Front arm of a 100 kg palletizing robot. Positions are from the elbow axis and the arm's middle plane; forward is positive.
- Elbow: two 32010 bearings (80 outside) and 60 × 80 × 8 seals, between fork ears 160 apart.
- Wrist pivot: 1,030 forward, same bearings and seals, between lugs 108 apart.
- Drive link: 410 behind, eye 86 wide, on a pin with 55 mm seats either side. It pushes or pulls up to 71 kN.
- The drive turns the arm with up to 12.25 kN m. Stops strike the underside squarely, 325 ahead (38 kN) and 215 behind (57 kN), about 10 below the axis.
- Four 7 to 8 mm lines with a 38 mm plug enter from below, behind the elbow, and leave on top near the wrist.
- Every kilogram loads two motors.
- 150 a year; no hard tooling.

A hollow beam gives the most stiffness per kilogram and hides the lines, so I sand-cast it round a core. Aluminium A356 weighs little more than a third of iron.

The elbow hub is 148 mm wide and the wrist eye 100, leaving 6 and 4 mm a side. The tail is a fork, open 94 mm for the link's eye. Its thinner cheek is 21 mm, so 35 kN on a 55 mm seat presses with about 30 MPa.

The underside alone would dent at the stops. A thickened pad and a cross rib above each, 20 mm thick at its foot and 14 at its top, tie it to both side walls. I estimate 75 MPa there, to be tested. As-cast A356 yields near 85, so it is heat-treated to T6, about 165.

A 76 mm wide mouth behind the hub admits the lines, and a 48 × 40 hole on top lets them out. An oval window and a small side opening give access. Bearing seats are bored from both sides after heat treatment.

The part in FreeCAD (millimetres):

```python
"""Forearm."""

import FreeCAD as App
import Part
from FreeCAD import Vector
from math import asin, atan2, cos, hypot, pi, radians, sin, tan

FOREARM = 1030
TAIL = 410
STOCK, DRAFT, LEAD_IN = 3, 1.5, 0.8
P7 = 0.04
PITCH = {3: 0.5, 4: 0.7, 5: 0.8, 6: 1, 8: 1.25, 10: 1.5, 12: 1.75, 16: 2, 20: 2.5}
TAP_DRILL = {3: 2.5, 4: 3.3, 5: 4.2, 6: 5, 8: 6.8, 10: 8.5, 12: 10.2, 16: 14, 20: 17.5}
X = Vector(1, 0, 0)
Y = Vector(0, 1, 0)
Z = Vector(0, 0, 1)
ROUND = "round"


def polar(r, angle, centre=(0, 0)):
    return centre[0] + r * cos(radians(angle)), centre[1] + r * sin(radians(angle))


def circle_of(d, count, start=0.0, centre=(0, 0)):
    return [polar(d / 2, start + 360 * k / count, centre) for k in range(count)]


def corners(x, y, centre=(0, 0)):
    return [(centre[0] + a * x, centre[1] + b * y) for a, b in ((1, 1), (-1, 1), (-1, -1), (1, -1))]


def outline(rows, z=0, inset=0):
    """A wire at z, counter-clockwise. A row is a corner (x, y), a rounded one (x, y, r), or a circle that it wraps (x, y, r, ROUND).
    An outline without sharp corners can be drawn in by inset."""
    wraps = [row[2] if len(row) == 4 else 0 for row in rows]
    ways = []
    for a, b, ra, rb in zip(rows, rows[1:] + rows[:1], wraps, wraps[1:] + wraps[:1]):
        ways.append(atan2(b[1] - a[1], b[0] - a[0]) - asin((rb - ra) / hypot(b[0] - a[0], b[1] - a[1])))
    bends = []
    for row, wrap, come, go in zip(rows, wraps, ways[-1:] + ways[:-1], ways):
        centre, r, turn = Vector(row[0], row[1], z), wrap, (go - come) % (2 * pi)
        if not wrap:
            turn = (turn + pi) % (2 * pi) - pi
            r = (row[2] if len(row) == 3 else 0) * (1 if turn > 0 else -1)
            centre += Vector(-sin(come + turn / 2), cos(come + turn / 2), 0) * (r / cos(turn / 2))
        bends.append([centre + Vector(sin(a), -cos(a), 0) * (r - inset) for a in (come, come + turn / 2, come + turn)])
    edges = []
    for bend, following in zip(bends, bends[1:] + bends[:1]):
        if (bend[0] - bend[2]).Length > 1e-6:
            edges.append(Part.Arc(*bend).toShape())
        edges.append(Part.LineSegment(bend[2], following[0]).toShape())
    return Part.Wire(edges)


def oblong(x, y, r=0, at=(0, 0)):
    return [(*p, r) for p in corners(x / 2, y / 2, at)]


def prism(rows, z0, z1, place=App.Placement()):
    """The outline from z0 to z1 along the place's normal, without draft."""
    solid = Part.Face(outline(rows, z0)).extrude(Vector(0, 0, z1 - z0))
    return solid.transformed(place.toMatrix())


def boss(rows, z0, z1, edge=0, taper=DRAFT):
    """The outline at z0, drawn out to z1 with draft; edge rounds that end."""
    inset = abs(z1 - z0) * tan(radians(taper))
    solid = Part.makeLoft([outline(rows, z0), outline(rows, z1, inset)], True, True)
    if edge:
        solid = solid.makeFillet(edge, [e for e in solid.Edges if abs(e.CenterOfMass.z - z1) < 1e-3])
    return solid


def round_boss(r, z0, z1, at=(0, 0)):
    """A disc at z0, drawn out to z1 with draft."""
    height = abs(z1 - z0)
    return Part.makeCone(r, r - height * tan(radians(DRAFT)), height, Vector(*at, z0), Z if z1 > z0 else -Z)


def creases(shape, least=25):
    """The edges at which two faces meet at an angle."""
    found = []
    for edge in shape.Edges:
        middle = edge.valueAt((edge.FirstParameter + edge.LastParameter) / 2)
        n = [face.normalAt(*face.Surface.parameter(middle)) for face in shape.ancestorsOfType(edge, Part.Face)]
        if len(n) == 2 and n[0].cross(n[1]).Length > sin(radians(least)):
            found.append(edge)
    return found


def turned(rows, at, way):
    """A solid of revolution about the way, from rows (diameter, z)."""
    section = Part.Face(Part.makePolygon([Vector(d / 2, 0, z) for d, z in rows + rows[:1]]))
    place = App.Placement(at, App.Rotation(Z, way))
    return section.revolve(Vector(0, 0, 0), Z, 360).transformed(place.toMatrix())


def seat(at, way, d, depth, fit=False):
    """A seat's cut; that of a fit starts with its lead-in."""
    mouth = [(0, 0), (d + 2 * LEAD_IN, 0), (d, LEAD_IN)] if fit else [(0, 0), (d, 0)]
    return turned(mouth + [(d, depth), (0, depth)], at, way)


def faced(at, way, d):
    """The stock taken off a boss whose finished face is at that point."""
    return seat(at - way * STOCK, way, d, STOCK)


def tapped(at, way, size, length, spare=5):
    """A blind thread for a screw that goes in by length; the drill goes spare pitches deeper.
    Threads are plain, at the major diameter."""
    d, depth, thread = TAP_DRILL[size], length + spare * PITCH[size], length + 2 * PITCH[size]
    return turned([(0, -0.3), (size, -0.3), (size, thread), (d, thread), (d, depth), (0, depth + 0.3 * d)], Vector(*at), way)


def tapped_through(at, way, size, wall):
    return tapped(at, way, size, wall, 4)


PLAN = App.Placement(Vector(0, 0, 0), App.Rotation(X, 90))  # a plan view (X, Z), drawn out along -Y
LARGE = (50, 80, 20)
SEAL_ROOM = 11
GREASE_RING = 0.3
SMALL_COLLAR = 55
LARGE_CORE = 71
FORK_IN, FORK_OUT, FORK_CORE, FORK_SCREWS, FORK_RECESS = 47, 73, 48, 70, 76


def bearing_seats(at, half, behind=0.0):
    """Both sides of an eye for two 32010 bearings, their seals, and what lies behind the cups."""
    seats = []
    for way in (Z, -Z):
        face = Vector(*at) - way * half
        seats += [faced(face, way, 104), seat(face, way, LARGE[1] - P7, SEAL_ROOM + LARGE[2] + behind, True)]
    return seats


def fork_seats(at, sunk):
    """Both cheeks of a fork for the drive link, bored in line; the right one is sunk round the sleeve that forms the pin's seat there."""
    return [*[faced(Vector(*at) - way * FORK_OUT, way, 100) for way in (Z, -Z)],
            seat(Vector(*at, FORK_OUT), -Z, FORK_RECESS, sunk),
            *[seat(Vector(*at) - way * out, way, SMALL_COLLAR, out - FORK_IN + 2, True) for way, out in ((Z, FORK_OUT), (-Z, FORK_OUT - sunk))]]


def fork_holes(at):
    return [tapped((*p, -FORK_OUT), Z, 5, 12) for p in circle_of(FORK_SCREWS, 6, 0, at)]


ELBOW_STOPS = ((27, (325, -10.3)), (155, (-215, -8)))
GROMMET_HOLE = (48, 40, 18)
GROMMET_PAD = (80, 52, 10)
GROMMET_SCREWS = [(-32, 0), (32, 0)]


def sunk_panel(rows, z):
    """The shallow field for an axis's sign, in the side wall at z."""
    out = 1 if z > 0 else -1
    return boss(rows, z + out, z - 3 * out, taper=30)


FORE_HUB, FORE_HALF, FORE_WALL = 74, 50, 8
FORE_SIDE = [(-TAIL, 0, 60, ROUND), (-310, -8, 80), (-100, -8, 40), (0, 0, 66, ROUND), (100, -8, 40), (380, -11, 3000), (FOREARM, 0, 56, ROUND), (520, 113, 3000), (-165, 208, 330)]
FORE_ROOM = [(-285, 3, 10), (380, -1, 3000), (965, -41, 12), (965, 52, 12), (520, 103, 3000), (-162, 197, 320), (-285, 122, 10)]
WINDOW, WINDOW_AT, WINDOW_TILT = (115, 50, 24), (503, 50), -5
HATCH_HOLE, HATCH_AT, HATCH_SCREWS = (44, 22, 10), (55, 104), corners(30, 15)
CABLE_EXIT = (905, 75)
EXIT = App.Placement(Vector(*CABLE_EXIT), App.Rotation(Z, X, Y, "ZXY"))
MOUTH_END, MOUTH_HALF, HUB_WAIST = -175, 38, 46  # the harness comes in by a mouth behind the hub, which is waisted there
STOP_PAD, STOP_RIB, STOP_RIB_TOPS = (44, 9), 16, (48, 84)  # over each buffer a pad (length, top) and a rib tie the underside to both side walls
WRIST_PIVOT = (FOREARM, 0)


def stop_rib(x, top):
    (long, pad), half = STOP_PAD, STOP_RIB / 2
    side = [(long / 2 + 24, -6), (long / 2, pad, 10), (half + 2, pad, 8), (half - 1, top, 5)]
    return prism([(x + a, *rest) for a, *rest in side] + [(x - a, *rest) for a, *rest in side[::-1]], -FORE_HUB, FORE_HUB)


def plan_prism(half):
    """What lies between both side walls, from one wall's rows in plan."""
    return prism([(x, -z, *r) for x, z, *r in half] + half[::-1], -250, 250, PLAN)


def forearm_skin():
    half = [(-480, FORK_OUT + STOCK), (-315, FORK_OUT + STOCK, 60), (-255, FORE_HUB - 4, 60), (150, FORE_HUB - 4, 90), (240, FORE_HALF, 90), (1100, FORE_HALF)]
    skin = boss(FORE_SIDE, 0, -85).fuse(boss(FORE_SIDE, 0, 85))
    skin = skin.common(plan_prism(half)).removeSplitter()
    skin = skin.makeFillet(8, creases(skin))
    panel = [(345, 62, 56, ROUND), (930, 13, 38, ROUND)]
    for way in (1, -1):
        skin = skin.cut(boss(panel, way * (FORE_HALF + 1), way * (FORE_HALF - 4), 4, 35))
        skin = skin.fuse(round_boss(50, way * 60, way * (FORE_HUB + STOCK))).removeSplitter()
        root = [e for e in skin.Edges
                if abs(e.CenterOfMass.z - way * (FORE_HUB - 4)) < 0.01 and hypot(e.CenterOfMass.x, e.CenterOfMass.y) < 52]
        skin = skin.makeFillet(3, root)
        skin = skin.fuse(round_boss(47, way * 40, way * (FORE_HALF + STOCK), WRIST_PIVOT)).removeSplitter()
    skin = skin.fuse(prism(oblong(*GROMMET_PAD), -14, 0, EXIT))
    skin = skin.fuse(boss(oblong(42, 42, 5, (952, 2)), -40, -FORE_HALF - 1, taper=5))  # zero mark
    return skin.cut(sunk_panel(oblong(36, 72, 10, (122, 100)), FORE_HUB - 4)).removeSplitter()


def forearm_core():
    inside = [(-300, FORE_HUB - 4 - FORE_WALL), (147, FORE_HUB - 4 - FORE_WALL, 82), (237, FORE_HALF - 4 - FORE_WALL + 1, 98), (1000, FORE_HALF - 4 - FORE_WALL + 1)]
    core = prism(FORE_ROOM, -70, 70).common(plan_prism(inside)).removeSplitter()
    core = core.makeFillet(4, creases(core))
    core = core.cut(Part.makeCylinder(58, 160, Vector(0, 0, -80)))
    core = core.fuse(prism([(0, -8), (75, 8), (75, 60), (0, 30)], -30, 30))  # ties the hub's core to the beam's
    for (_, (x, _)), top in zip(ELBOW_STOPS, STOP_RIB_TOPS):
        core = core.cut(stop_rib(x, top))
    core = core.removeSplitter()
    mouth = prism([(MOUTH_END, -MOUTH_HALF, 12), (-5, -MOUTH_HALF), (-5, MOUTH_HALF), (MOUTH_END, MOUTH_HALF, 12)], -80, 80, PLAN)
    mouth = mouth.fuse(prism(oblong(80, 40, 0, (30, -HUB_WAIST - 20)), -MOUTH_HALF, MOUTH_HALF))
    mouth = mouth.cut(prism([(0, 0, HUB_WAIST, ROUND), (80, -HUB_WAIST - 4), (80, HUB_WAIST)], -80, 80)).removeSplitter()
    window = App.Placement(Vector(*WINDOW_AT), App.Rotation(Z, WINDOW_TILT))
    rooms = [
        mouth,
        prism(oblong(*WINDOW), -FORE_HALF, FORE_HALF, window),
        prism(oblong(*HATCH_HOLE, HATCH_AT), 50, FORE_HUB - 4),
        prism([(-480, -80), (-325, -80), (-325, 40, 30), (-370, 125), (-480, 125)], -FORK_IN, FORK_IN),
        prism(oblong(70, 44, 15, (-305, 45)), -25, 25),
        prism(oblong(*GROMMET_HOLE), -35, 5, EXIT),
    ]
    for at, d, z in (((0, 0), LARGE_CORE, FORE_HUB), (WRIST_PIVOT, LARGE_CORE, FORE_HALF), ((-TAIL, 0), FORK_CORE, FORK_OUT)):
        rooms.append(Part.makeCylinder(d / 2, 2 * (z + STOCK), Vector(*at, -z - STOCK)))
    for room in rooms:
        core = core.fuse(room).removeSplitter()
    return core


def forearm_seats():
    return [*bearing_seats((0, 0), FORE_HUB, GREASE_RING), *bearing_seats(WRIST_PIVOT, FORE_HALF), *fork_seats((-TAIL, 0), 5)]


def forearm_holes():
    return [*fork_holes((-TAIL, 0)), *[tapped_through((HATCH_AT[0] + x, HATCH_AT[1] + y, FORE_HUB - 4), -Z, 5, FORE_WALL) for x, y in HATCH_SCREWS],
            *[tapped(EXIT.multVec(Vector(*p)), -Y, 5, 12) for p in GROMMET_SCREWS], tapped((952, 2, -FORE_HALF - 1), Z, 8, 4)]


result = forearm_skin().cut(forearm_core()).removeSplitter()
for tool in forearm_seats() + forearm_holes():
    result = result.cut(tool)
result = result.removeSplitter()
Part.show(result)
```
